Where a robot's steel column meets its base plate, the front corner needs stiffening at two places, 35 mm either side of the column's middle. The column's front face stands upright on the base, 78 mm in from the base's edge, and is welded to it along that corner. Bolts M16 stand 48 mm in front of that face; the nearest axis is 20 mm to the side of a stiffener's centre plane, and its washer is 30 mm across. The robot's overhang and braking press the column's front foot down with about 10 kN, shared by both stiffeners. At 150 robots a year, 300 are needed.

A flat triangle does this job, laser-cut from 6 mm S235 and welded along both legs. It needs no bending or machining.

The bolts set the thickness. A 6 mm plate leaves 17 mm from its face to the nearest bolt axis, so the 15 mm washer radius clears by 2 mm. The weld along the foot must stop short of the washer, as there is no room for it there.

The upright leg is 110 mm and the foot 62 mm, which stops 16 mm short of the base's edge and leaves room for the end weld. With 5 kN on each piece, shear along the upright, less 10 mm for the inner corner, is 5000/(100 x 6) = 8 MPa.

Both tips are blunted to 6 mm, because a sharp point would burn away in the weld.

The inner corner is taken off by 10 mm along each leg, at 45 degrees, because the column's own weld to the base runs through it. If that weld is laid first, a bead with legs of 6 mm would hold a square corner 6 mm off; this one clears it by 4 mm along each leg. The laser does it in the same cut.

The part in build123d (millimetres):

```python
"""Gusset."""

from build123d import *

STAND_WALL = 6
GUSSET_L = 62
GUSSET_H = 110
GUSSET_CORNER = 10  # cut off along each leg, to pass over the column's own weld
X, Y, Z = Vector(1, 0, 0), Vector(0, 1, 0), Vector(0, 0, 1)


def outline(corners):
    """A sketch through corners (u, v), or (u, v, radius) where they are rounded."""
    if sum(a[0] * b[1] - a[1] * b[0] for a, b in zip(corners, [*corners[1:], corners[0]])) < 0:
        corners = corners[::-1]
    with BuildSketch() as sketch:
        Polygon(*[c[:2] for c in corners], align=None)
        for c in corners:
            if len(c) > 2 and c[2]:
                fillet(sketch.vertices().sort_by_distance((c[0], c[1], 0))[0], c[2])
    return sketch.sketch


def across(axis, at):
    """The sketch plane across an axis: (y, z) across x, (x, z) across y, (x, y) across z."""
    return {"x": Plane.YZ.offset(at), "y": Plane.XZ.offset(-at), "z": Plane.XY.offset(at)}[axis]


def prism(axis, start, end, shape, mode=Mode.ADD):
    """Extrudes a sketch, or an outline's corners, along an axis."""
    sketch = outline(shape) if isinstance(shape, list) else shape
    extrude(across(axis, min(start, end)) * sketch, amount=abs(end - start), dir={"x": X, "y": Y, "z": Z}[axis], mode=mode)


with BuildPart() as gusset:
    prism("x", 0, STAND_WALL, [(0, GUSSET_CORNER), (-GUSSET_CORNER, 0), (-GUSSET_L, 0), (-GUSSET_L, 6), (-6, GUSSET_H), (0, GUSSET_H)])

result = gusset.part
```
